- The shaft carries a motor's rotor, drives three planet gears and turns an angle-sensor gear.
- All positions are from its front end.
- Front bearing: 3 mm bore, 0 to 4 mm, inner ring 5.2 mm across. The shaft must slide out of it for service.
- Planets: 34 teeth, module 0.4, 20°, shift −0.27, on 8.85 mm centres, from 5.1 to 10.1 mm. The ratio needs 10 teeth here.
- A fixed-size opening of 5.3 mm at 10.4 to 16.3 mm must let the front of the shaft through and leave only a narrow gap at its rear end.
- Rotor hub: 6 mm bore, 8.2 mm outside, straight from 18.0 to 22.8 mm; pushed on from the front.
- Rear bearing: 4 mm bore, 5.4 mm inner ring, 26.1 to 30.1 mm.
- Sensor gear: 3 mm bore with a flat 1 mm from the axis, starting at 30.5 mm.
- 0.82 N m peak, 3,870 rpm.
- 20,000 a year.

Everything here is round about one axis except the teeth and one flat, so the shaft is turned from bar. The sun's teeth need a hard skin over a tough core: 16MnCr5, hobbed, case-hardened, then ground on three seats.

- The ten teeth have a +0.4 shift against undercut. Their tips are cut to 5 mm, which keeps a land of about half a module; they pass the 5.3 mm opening.
- Behind them a 3.2 mm neck lies just below the tooth roots, so the hob runs out freely. It is the weakest driving section: 16 × 820 / (π × 3.2³) = 127 MPa.
- A 5 mm land follows and closes the opening to a 0.15 mm gap.
- The hub seat is knurled to 6.08 mm, so it bites into the 6 mm bore. A 7 mm collar stops the hub.
- The front journal is 2.99 mm and slides. The rear seat is 4.005 mm and is pressed, against a 5.2 mm shoulder that touches the inner ring only.

The tail's flat sets the sensor gear's angle.

CAD program (CadQuery, mm):

```python
"""Sun shaft, built along Z with its front end at 0. The names in _Z count from a plane 1 mm ahead of that end."""

from math import acos, cos, degrees, pi, radians, sin, tan
import cadquery as cq

LEAD_IN = 0.3
JOURNAL_PRESS = 0.005
JOURNAL_PLAY = 0.01
FRONT_BORE = 3
FRONT_W = 4
REAR_BORE = 4
FRONT_BEARING_Z = 1
REAR_BEARING_Z = 27.1
MODULE, PRESSURE_ANGLE = 0.4, 20
SUN_TEETH = 10
SUN_SHIFT = 0.4  # the planets are shifted to mesh with it on their 8.85 mm centres
SUN_BACKLASH = 0.03
SUN_TIP_D = 5
SUN_LEAD_IN = 0.5
CUP_Z = 16.8
HUB_BORE = 6
HUB_L = 7
SUN_Z, SUN_END_Z = FRONT_BEARING_Z + FRONT_W, 11.2
NECK_D, NECK_END_Z, HUB_SEAT_Z = 3.2, 16, 19.9  # the hob runs out over the neck
KNURL_BITE = 0.08  # the hub seat has a straight knurl of 0.5 pitch, drawn over its ground crests
HUB_STOP_Z, STOP_D, STOP_L, ABUTMENT_D = CUP_Z + HUB_L, 7, 1, 5.2
TAIL_Z, TAIL_D, TAIL_FLAT, SHAFT_END_Z = 31.5, 3, 1, 34.5


def polar(radius, angle):
    return radius * cos(radians(angle)), radius * sin(radians(angle))


def spaced(count, first=0):
    return [first + k * 360 / count for k in range(count)]


def involute(angle):
    return tan(angle) - angle


def half_section(*corners):
    """A profile to revolve about Z, from corners given as (diameter, z)."""
    return cq.Workplane("XZ").polyline([(d / 2, z) for d, z in corners]).close()


def rims(part, *circles):
    """The round edges about Z at each (diameter, z)."""
    return part.edges("%CIRCLE").filter(
        lambda edge: any(abs(2 * edge.radius() - d) < 1e-3 and abs(edge.Center().z - z) < 1e-3 for d, z in circles))


def gear_outline(plane, teeth, shift=0.0, thinning=0.0):
    """Involute spur teeth with one tooth on +X; the roots are full arcs."""
    alpha = radians(PRESSURE_ANGLE)
    base = MODULE * teeth / 2 * cos(alpha)
    tip = MODULE * (teeth + 2 + 2 * shift) / 2
    root = MODULE * (teeth - 2.5 + 2 * shift) / 2
    foot = max(base, root + 0.25 * MODULE)

    def half_angle(r):
        at = acos(min(1, base / r))
        return degrees((pi / 2 + 2 * shift * tan(alpha) - thinning / MODULE) / teeth + involute(alpha) - involute(at))

    radii = [foot + (tip - foot) * f for f in (0, 0.1, 0.3, 0.65, 1)]
    step = 360 / teeth
    # one tooth and the root after it, as (radius, angle)
    points = [*[(r, -half_angle(r)) for r in radii], (tip, 0), *[(r, half_angle(r)) for r in reversed(radii)],
              (root, step / 2), (foot, step - half_angle(foot))]
    outline = plane.moveTo(*polar(*points[0]))
    for turn in spaced(teeth):
        tooth = [polar(r, a + turn) for r, a in points]
        for k in range(1, len(tooth), 2):
            outline = outline.threePointArc(tooth[k], tooth[k + 1])
    return outline.close()


def shaft_steps():
    """The sun shaft from its front end: each step's diameter, and how far along it ends."""
    steps = [(FRONT_BORE - JOURNAL_PLAY, SUN_Z), (SUN_TIP_D, SUN_END_Z), (NECK_D, NECK_END_Z), (SUN_TIP_D, HUB_SEAT_Z), (HUB_BORE + KNURL_BITE, HUB_STOP_Z),
             (STOP_D, HUB_STOP_Z + STOP_L), (ABUTMENT_D, REAR_BEARING_Z), (REAR_BORE + JOURNAL_PRESS, TAIL_Z), (TAIL_D, SHAFT_END_Z)]
    return [(d, z - FRONT_BEARING_Z) for d, z in steps]


journal, sun, _, land, seat, _, _, rear, tail = steps = shaft_steps()
starts = [0] + [z for _, z in steps]
shaft = half_section(
    (0, 0), *[(d, z) for (d, end), start in zip(steps, starts) for z in (start, end)], (0, starts[-1])
).revolve(360, (0, 0, 0), (0, 1, 0))
shaft = rims(shaft, (journal[0], 0), rear, tail).chamfer(0.2)
shaft = rims(shaft, (seat[0], land[1])).chamfer(LEAD_IN)
shaft = rims(shaft, (sun[0], journal[1])).chamfer(SUN_LEAD_IN)

# the sun's tooth gaps
sun_plane = cq.Workplane("XY", origin=(0, 0, journal[1]))
teeth = gear_outline(sun_plane, SUN_TEETH, SUN_SHIFT, SUN_BACKLASH).extrude(SUN_END_Z - SUN_Z)
gaps = cq.Workplane("XY", origin=(0, 0, journal[1])).circle(STOP_D / 2).extrude(SUN_END_Z - SUN_Z).cut(teeth)
shaft = shaft.cut(gaps)

# flat for the sensor pinion
flat = cq.Workplane("XY", origin=(TAIL_FLAT, 0, rear[1])).box(
    TAIL_D, TAIL_D, SHAFT_END_Z - TAIL_Z, centered=(False, True, False))
shaft = shaft.cut(flat)

result = shaft
```
